- An upright in the lattice of a sprayer boom's middle wing, the first from the wing's inner end.
- Datum: the top of the lower chord at the strut's inner face; z up.
- The lower chord is a 75 mm square tube.
- The top tube is 40 mm square, its outer side flush with the chord's. Its underside is at z = 380 and falls 4.85° towards the tip.
- A spacer of the same 40 mm tube crosses the strut from the top tube's inner side, level with that tube. The spacer's side towards the tip is 8 mm past the strut's inner face.
- A 30 mm square diagonal runs through on the chord's centreline. Its axis is at z = 328 and falls 7.15° towards the tip. It is threaded in lengthwise.
- Load: about 4 kN vertically, the weight beyond this point.
- Outdoors, with spray drift; 300 a year.

A folded channel gives a light, stiff upright that also locates the tubes. It is laser cut from 3 mm S235 and bent on a press brake to a 3.75 mm inner radius.

The inside is 75 mm wide, to match the chord. The flanges end beside the chord's rounded edges without touching it, so only the web stands on it and is welded there. The web stops just under the top tube, while the 30 mm deep flanges run 18 mm higher. The outer flange laps the tube's side and gives a long weld. A window 32 mm wide and 32.8 mm high lets the diagonal through; it lies on the sill, with about 2 mm of play across and above. Beside the window some 300 mm² of steel remains, so 4 kN causes about 13 MPa. The foot is tighter: the web alone bears on the chord's flat, 63 mm by 3 mm or some 190 mm², at about 21 MPa. The top is the tightest place: above the web only the outer flange is welded to the tube, and it is 21.75 mm by 3 mm there, some 65 mm², so its mean stress is about 61 MPa. That is still far below the 235 MPa at which the steel yields.

The model, in CadQuery:

```python
"""Middle strut 1. Its foot, the brief's datum, is at z = -90 here."""

from math import cos, radians, tan
import cadquery as cq

SMALL = (30, 30, 2)
MID_CHORD = (75, 75, 3)
BEND = 1.25
MIDDLE_LOW, MIDDLE_TOP, MIDDLE_BRACE = (-158, -0.5), (358, -4.85), (338, -7.15)  # undersides; the diagonal's axis
MIDDLE_STRUTS, STRUT_T = [798 + 808 * k for k in range(4)], 3


def height(line, x):
    return line[0] + x * tan(radians(line[1]))


def run(line, x):
    return x / cos(radians(line[1]))


def top_of_chord(x):
    return height(MIDDLE_LOW, x) + run(MIDDLE_LOW, MID_CHORD[1])


def channel(depth, inside, t, low, high, bend=BEND):
    """A channel along z, its back at x = 0."""
    outer = (
        cq.Workplane("XY", origin=(0, 0, low))
        .box(depth, inside + 2 * t, high - low, centered=(False, True, False))
        .edges("|Z and <X")
        .fillet((bend + 1) * t)
    )
    hollow = (
        cq.Workplane("XY", origin=(t, 0, low))
        .box(depth, inside, high - low, centered=(False, True, False))
        .edges("|Z and <X")
        .fillet(bend * t)
    )
    return outer.cut(hollow)


x, half = MIDDLE_STRUTS[0], SMALL[0] / 2 + 1
back = (BEND + 1.5) * STRUT_T
low, top, z = top_of_chord(x), height(MIDDLE_TOP, x + back), height(MIDDLE_BRACE, x + STRUT_T / 2)

strut = channel(30, MID_CHORD[0], STRUT_T, low, top + 18)

# The back stands only up to top; the flanges go on above it.
above = cq.Workplane("XY", origin=(0, 0, top)).box(2 * back, 2 * MID_CHORD[0], 20, centered=(True, True, False))

# The diagonal lies on the sill of the window, with 2 of play across and above.
window = (
    cq.Workplane("YZ", origin=(0, 0, z + 1))
    .rect(2 * half, 2 * half + 0.8)
    .extrude(STRUT_T, both=True)
    .edges("|X")
    .fillet(2)
)

result = strut.cut(above).cut(window)
```
